- One at each end of a car's battery bay, the same piece turned round: 160 a year.
- Datum: middle of the bay's end, on the chassis plate; x across, y away from the pack, z up, in mm.
- Pack: 46 wide, 25 high, 137.5 long, 280 g, in a bay 139 long.
- A hold-down bar, 3 thick, lies on the pack from end to end, with a 6.4 hole at y 5.5. A 1.2 mm wire R-clip for 6 mm posts keeps it down and is pulled by hand.
- To change packs, bar and pack are lifted by at most 12 and slid out sideways.
- Chassis screws come from below at x ±5.5, y 6.5 and reach 7 up.
- Crash load: 5 g on the pack, 14 N.

The pack must be boxed in on three sides, yet leave after a short lift. So the jaws are only 10 mm high, and a lift of 11 clears them.

I print it in PA12. The end wall is 3 mm thick. Two cheeks, 2 mm thick and 7 long, stand 47 mm apart and leave 0.5 mm each side of the pack. The crash load of 14 N is small for that wall, which a central block backs up. The block also takes the two chassis screws in 2.3 mm pilots.

A 9 mm post rises to z 25, level with the pack's top, so the bar rests on both. From there a 6 mm peg passes the bar. Its 1.5 mm cross hole sits at z 28.7, where the clip's wire lies just on the bar. The peg ends at 31.7 with a chamfer, so the bar also comes free within the allowed lift.

The part in CadQuery (millimetres):

```python
"""Battery cradle. One end of the battery bay; the pack lies toward -y."""

import cadquery as cq

PILOT = 2.3
BATTERY_SIZE = (46, 137.5, 25)
BAY_W = 47
CRADLE_POST, CRADLE_SCREW, PEG_Y, PEG_D, BAR_T = 6.5, 5.5, 5.5, 6, 3
CLIP_WIRE, CLIP_HOLE = 1.2, 1.5
SIDES = (-1, 1)


def mirrored(half):
    """The whole of an outline that is symmetric about x = 0."""
    return [*half, *[(-x, y) for x, y in half[::-1]]]


half, clip = BAY_W / 2, BATTERY_SIZE[2] + BAR_T + CLIP_WIRE / 2 + 0.1
profile = mirrored([(half, 0), (half, -7), (half + 2, -7), (half + 2, 3), (9, 3), (9, CRADLE_POST + 3.6)])

body = cq.Workplane("XY").polyline(profile).close().extrude(10)
body = body.edges("|Z").edges("<X or >X").edges(">Y").fillet(1)
body = body.edges("|Z").edges(">Y").fillet(3)

post = cq.Workplane("XY", origin=(0, PEG_Y, 0)).circle(9 / 2).extrude(BATTERY_SIZE[2])
peg = (
    cq.Workplane("XY", origin=(0, PEG_Y, 0))
    .circle(PEG_D / 2)
    .extrude(clip + 3)
    .faces(">Z")
    .edges()
    .chamfer(1)
)
clip_hole = cq.Workplane("XZ", origin=(0, 0, clip)).circle(CLIP_HOLE / 2).extrude(-2 * PEG_Y)
pilots = (
    cq.Workplane("XY")
    .pushPoints([(side * CRADLE_SCREW, CRADLE_POST) for side in SIDES])
    .circle(PILOT / 2)
    .extrude(9)
)

result = body.union(post).union(peg).cut(clip_hole).cut(pilots)
```
